- The piece that the hand closes round when a camera robot of nearly 300 kg is rolled across a studio, or when its cabinet door is opened.
- It joins two steel arms that stand 50 mm out from the cabinet. Their inner faces are 160 mm apart, and each arm is 25 mm wide.
- It lies flush with the arms' outer ends and is welded to them.
- At least 40 mm must stay free behind it for fingers.
- Load: a pull of 500 N at the middle, straight out from the cabinet.
- It is touched with bare hands and coated together with the cabinet.
- Needed: 240 a year.

A piece of flat bar does this job with two saw cuts. I use S235, which welds to the steel arms without special care. The length of 160 mm fills the gap between them, and the 25 mm width matches theirs, so the corners line up for the weld.

Thickness is the free choice. At 6 mm, 44 mm stays open behind the bar. A 500 N pull at the middle, with the ends taken as free to turn, gives 500 × 160 / 4 = 20,000 Nmm. The section modulus is 25 × 6² / 6 = 150 mm³, so the stress is 133 MPa against a yield of 235. At 4 mm it would be 300 MPa, and the bar would bend.

The sawn edges would cut a hand, so the pieces are tumbled before welding. Powder coat follows on the finished cabinet.

CAD program (build123d, mm):

```python
"""Handle grip."""

import math
from collections import namedtuple
from build123d import *

QUARTER = 6.35  # 1/4-20 UNC, the camera thread of ISO 1222
PITCH = {3: 0.5, 4: 0.7, 5: 0.8, 6: 1, QUARTER: 1.27, 8: 1.25, 10: 1.5, 20: 2.5}
UP = Rot(0, 0, 0)
Facing = namedtuple("Facing", "name z x0 x1 y0 y1 stock shoulder", defaults=(7, False))  # a shoulder stands at x0
Seat = namedtuple("Seat", "name d top floor lead at", defaults=(0, (0, 0)))
Slot = namedtuple("Slot", "name runs width top floor")
HANDLE_WIDE = 25
GRIP_LONG = 160
GRIP_THICK = 6


def broken(points):
    """A profile of (r, z) in which (r, z, c) is a corner with a chamfer c."""
    out = []
    for before, (r, z, *c), after in zip(points[-1:] + points, points, points[1:] + points[:1]):
        out += [(r + (p[0] - r) * (f := c[0] / math.dist(p[:2], (r, z))), z + (p[1] - z) * f) for p in (before, after)] if c else [(r, z)]
    return out


def spun(points):
    return Solid.revolve(Face(Wire.make_polygon([(r, 0, z) for r, z in broken(points)])), 360, Axis.Z)


def band(bore, d, z0, z1, edge=0):
    """The profile of a ring, or of a disc if the bore is 0."""
    c = (edge,) if edge else ()
    return [(bore / 2, z0), (d / 2, z0, *c), (d / 2, z1, *c), (bore / 2, z1)]


def outline(points, radius=0):
    face = Face(Wire.make_polygon(points))
    face = face if face.normal_at().Z > 0 else Face(Wire.make_polygon(points[::-1]))
    return face.fillet_2d(radius, face.vertices()) if radius else face


def oblong(x0, x1, y0, y1):
    return [(x0, y0), (x1, y0), (x1, y1), (x0, y1)]


def prism(points, z0, z1, radius=0):
    return Solid.extrude(Pos(0, 0, z0) * outline(points, radius), (0, 0, z1 - z0))


def block(x0, x1, y0, y1, z0, z1, radius=0, mode=Mode.ADD):
    """Extrudes a rectangle along z in the open part."""
    extrude(Pos(0, 0, z0) * outline(oblong(x0, x1, y0, y1), radius), z1 - z0, dir=(0, 0, 1), mode=mode)


def hole_tool(holes):
    r, z, point = holes.d / 2, holes.z, math.tan(math.radians(31))
    if holes.through or holes.kind == "flat":
        return spun(band(0, holes.d, z - holes.depth, z))
    if holes.kind == "drill":
        return spun([(0, z), (r, z), (r, z - holes.depth), (0, z - holes.depth - r * point)])
    d, deep = pilot(holes)
    return spun([(0, z), (r, z), (r, z - holes.depth), (d / 2, z - holes.depth), (d / 2, z - deep), (0, z - deep - d / 2 * point)])


def pilot(holes):
    """Diameter and depth of the drill that goes before a tap or reamer."""
    if holes.kind == "tap":
        return round(holes.d - PITCH[holes.d] + 0.001, 1), holes.depth + 2 * PITCH[holes.d]
    return (holes.d - 0.2, holes.depth + 1) if holes.kind == "ream" else (holes.d, holes.depth)


def machine(cuts, side=UP):
    """Takes faces, seats, slots and holes off one side of the open part."""
    for cut in cuts:
        if isinstance(cut, Facing):
            tools = [prism(oblong(*cut[2:6]), cut.z, cut.z + cut.stock)]
        elif isinstance(cut, Seat):
            r = cut.d / 2
            mouth = [(r, cut.top - cut.lead), (r + cut.lead, cut.top)] if cut.lead else [(r, cut.top)]
            tools = [Pos(*cut.at) * spun([(0, cut.floor), (r, cut.floor), *mouth, (0, cut.top)])]
        elif isinstance(cut, Slot):
            with BuildSketch(Plane.XY.offset(cut.floor)) as slots:
                for a, b in cut.runs:
                    SlotCenterPoint((Vector(a) + Vector(b)) / 2, b, cut.width)
            tools = [Solid.extrude(face, (0, 0, cut.top - cut.floor)) for face in slots.sketch.faces()]
        else:
            tools = [Pos(*p) * hole_tool(cut) for p in cut.points]
        add([side * tool for tool in tools], mode=Mode.SUBTRACT)


long = GRIP_LONG
wide = HANDLE_WIDE
thick = GRIP_THICK
corner = 0
cuts = ()
edge = 0

with BuildPart() as part:
    block(-long / 2, long / 2, -wide / 2, wide / 2, 0, thick, corner)
    if edge:
        chamfer(part.faces().filter_by(Plane.XY).edges(), edge)
    machine(cuts)

result = part.part
```
